The hub joins a pan shaft to the hollow head of an underwater camera unit. z = 0 is the fixed bearing housing's face, plus towards the head.
- Shaft: head 39.95 mm across, top at z 6, six M4 threads on a 28 mm circle for 6 mm of M4 x 10 screw, a 4 mm dowel on the same circle up to z 10. An O-ring on it seals in a 40 mm bore.
- Head: bore 70 mm from z -16 to -5, then 69 mm to a shoulder at z 6 with a 66.6 mm bore beyond. Six countersunk M3 screws at z -10 end 31.3 mm from the axis. A 2.2 mm slot in its mouth, 3.5 mm deep and reaching 36.6 mm from the axis, must clock it.
- Fixed housing: 61 mm nose below z 0. On it stands a lug, 6 mm wide, 3 degrees long between end centres, 25.75 mm from the axis, up to z 4. Stop the pan there at ±168 degrees.
- Wires pass the centre in a grommet for an 11 mm hole, 4 mm thick.
- Angles at mid-travel, counter-clockwise as seen from the head: dowel, lug and one M3 screw at 0 degrees, first M4 at 30, slot at 90.
- 35 N m; sea water at 2.1 MPa below, dry above.
- Yearly need: 150.

Nearly every face is round about one axis, so the hub is turned from 316 and then milled for its stop slot.

Outside it steps from 69.95 to 68.95 mm. The O-ring, 2 mm thick in a groove at z 1, thus passes the wider pilot bore before it is squeezed. The M3 threads lie at z -10, on the wet side of that ring, and may go right through the skirt. Each screw carries 35 / 0.035 / 6 = 167 N, or 33 MPa in shear. The skirt's 62 mm bore clears the fixed nose by 0.5 mm, and a 2 mm spring pin near its rim fits the head's slot.

The stop slot is 6.6 mm wide and 3.5 deep, cut up from z 1, so the lug bears on 3 mm of height with 0.5 mm free above it. Outside the central boss, 4 mm of plate remains over the slot. The boss rises to z 10, which gives the M4 screws 4 mm to clamp.

CAD program (FreeCAD, mm):

```python
"""Pan hub."""

import math
import FreeCAD as App
import Part
from FreeCAD import Vector

# A pattern is (count, circle, start); a screw or pin is (d, length)
SLIP = 0.05
EDGE, SEAM, LEAD_IN = 0.3, 0.2, (0.6, 1.6)  # chamfers; the lead-in (across, along) opens wider than the seal that it takes
CLEAR = {2: 2.4, 2.5: 2.9, 3: 3.4, 4: 4.5}  # ISO 273 medium
GROOVE = {1.5: (1.15, 2.0), 2: (1.55, 2.7)}  # cord: depth, width, ISO 3601-2
CORD = 2
PIN_PLAY = 0.2
NECK_D = 74.8  # outside of the head's neck, where the M3 screws enter
NECK_SEAM = -72
PAN_FACE = -56  # the fixed bearing housing's face, on the whole unit's y axis; NECK_SEAM and NECK_SCREW_Y lie on it too, and less PAN_FACE they are z here
NECK_SCREWS, NECK_SCREW, NECK_SCREW_Y = (6, NECK_D, 0), (3, 6), -66
OUTPUT_HOLES = (6, 28, 30)
OUTPUT_THREAD = 4
OUTPUT_PIN = (4, 10)
OUTPUT_PIN_AT = (1, OUTPUT_HOLES[1], 0)
STEP = 0.5  # length of the taper between the two outside diameters, and spare depth of the radial holes
PAN_HEAD_D = 40
PAN_HEAD_FRONT = 6
HUB_ID, HUB_FLOOR, HUB_STOP, HUB_PLATE_D, HUB_PLATE, HUB_BOSS_D, HUB_FRONT, HUB_STEP, HUB_GROOVE = 62, 1, 6, 64, 8.5, 48, 10, -5.5, 1
NECK_PIN, NECK_PIN_AT, NECK_PIN_IN = (2, 5), (1, HUB_ID, 90), 2  # spring pin, which clocks the head on the hub
GROMMET_D = 11
PAN_RANGE = 165
OVERRUN = 3
STOP_R = 25.75
LUG_W = 6
LUG_ARC = 3
SLOT_W = 6.6
SLOT_DEPTH = 3.5
SOCKET_D = 70
SOCKET_SEAL_D = 69
HUB_RIM = NECK_SEAM - PAN_FACE


def polar(radius, angle, z=0):
    return Vector(radius * math.cos(math.radians(angle)), radius * math.sin(math.radians(angle)), z)


def section(*corners):
    """Half section of a round piece. A corner is (diameter, z), or (diameter, z, chamfer)."""
    points = []
    for before, (d, z, *cut), after in zip(corners[-1:] + corners, corners, corners[1:] + corners[:1]):
        if not cut:
            points.append(Vector(d / 2, 0, z))
            continue
        across, along = cut[0] if isinstance(cut[0], tuple) else (cut[0], cut[0])
        for other in (before, after):
            way = Vector((other[0] - d) / 2, 0, other[1] - z).normalize()
            points.append(Vector(d / 2 + way.x * across, 0, z + way.z * along))
    return Part.Face(Part.makePolygon(points + points[:1]))


def band(inner, outer, z0, z1):
    """Half section of a plain ring."""
    return section((inner, z0), (outer, z0), (outer, z1), (inner, z1))


def ring_groove(bore, z, cord):
    """Groove for an O-ring about z, on a spigot that enters that bore."""
    depth, width = GROOVE[cord]
    return band(bore - 2 * depth, bore, z - width / 2, z + width / 2)


def revolved(face):
    return face.revolve(Vector(0, 0, 0), Vector(0, 0, 1), 360)


def axial(pattern, z):
    """Places on a bolt circle, each with the direction out of the face."""
    count, circle, start = pattern
    return [(polar(circle / 2, start + i * 360 / count, z), Vector(0, 0, 1)) for i in range(count)]


def radial(pattern, z, d):
    """Places round a tube of diameter d, each with the direction outward."""
    count, _, start = pattern
    angles = [start + i * 360 / count for i in range(count)]
    return [(polar(d / 2, angle, z), polar(1, angle)) for angle in angles]


def drilled(places, d, depth):
    return [Part.makeCylinder(d / 2, depth, point, out * -1) for point, out in places]


def stop_slot():
    """The slot in which the lug runs; the slot's ends meet it past the pan range."""
    half = PAN_RANGE + OVERRUN + LUG_ARC / 2 - math.degrees((SLOT_W - LUG_W) / 2 / STOP_R)
    inner, outer = STOP_R - SLOT_W / 2, STOP_R + SLOT_W / 2
    z = HUB_FLOOR
    first_tip = polar(STOP_R, -half, z) + polar(SLOT_W / 2, -half - 90)
    last_tip = polar(STOP_R, half, z) + polar(SLOT_W / 2, half + 90)
    arcs = [
        Part.Arc(polar(outer, -half, z), polar(outer, 0, z), polar(outer, half, z)),
        Part.Arc(polar(outer, half, z), last_tip, polar(inner, half, z)),
        Part.Arc(polar(inner, half, z), polar(inner, 0, z), polar(inner, -half, z)),
        Part.Arc(polar(inner, -half, z), first_tip, polar(outer, -half, z)),
    ]
    return Part.Face(Part.Wire([arc.toShape() for arc in arcs]))


hub = revolved(section(
    (SOCKET_D - SLIP, HUB_RIM, SEAM), (SOCKET_D - SLIP, HUB_STEP - STEP), (SOCKET_SEAL_D - SLIP, HUB_STEP), (SOCKET_SEAL_D - SLIP, HUB_STOP, EDGE),
    (HUB_PLATE_D, HUB_STOP), (HUB_PLATE_D, HUB_PLATE, EDGE), (HUB_BOSS_D, HUB_PLATE), (HUB_BOSS_D, HUB_FRONT, EDGE), (GROMMET_D, HUB_FRONT, EDGE),
    (GROMMET_D, PAN_HEAD_FRONT), (PAN_HEAD_D, PAN_HEAD_FRONT), (PAN_HEAD_D, HUB_FLOOR, LEAD_IN), (HUB_ID, HUB_FLOOR), (HUB_ID, HUB_RIM, EDGE)))
hub = hub.cut(revolved(ring_groove(SOCKET_SEAL_D, HUB_GROOVE, CORD)))
hub = hub.cut(stop_slot().extrude(Vector(0, 0, SLOT_DEPTH)))

holes = drilled(axial(OUTPUT_HOLES, HUB_FRONT), CLEAR[OUTPUT_THREAD], HUB_FRONT - PAN_HEAD_FRONT)
holes += drilled(radial(NECK_SCREWS, NECK_SCREW_Y - PAN_FACE, SOCKET_D), NECK_SCREW[0], (SOCKET_D - HUB_ID) / 2 + STEP)
holes += drilled(axial(OUTPUT_PIN_AT, HUB_FRONT), OUTPUT_PIN[0] + PIN_PLAY, HUB_FRONT - PAN_HEAD_FRONT)
holes += drilled(radial(NECK_PIN_AT, HUB_RIM + NECK_PIN_IN, SOCKET_D), NECK_PIN[0], (SOCKET_D - HUB_ID) / 2 + STEP)
hub = hub.cut(holes)

result = hub
Part.show(result)
```
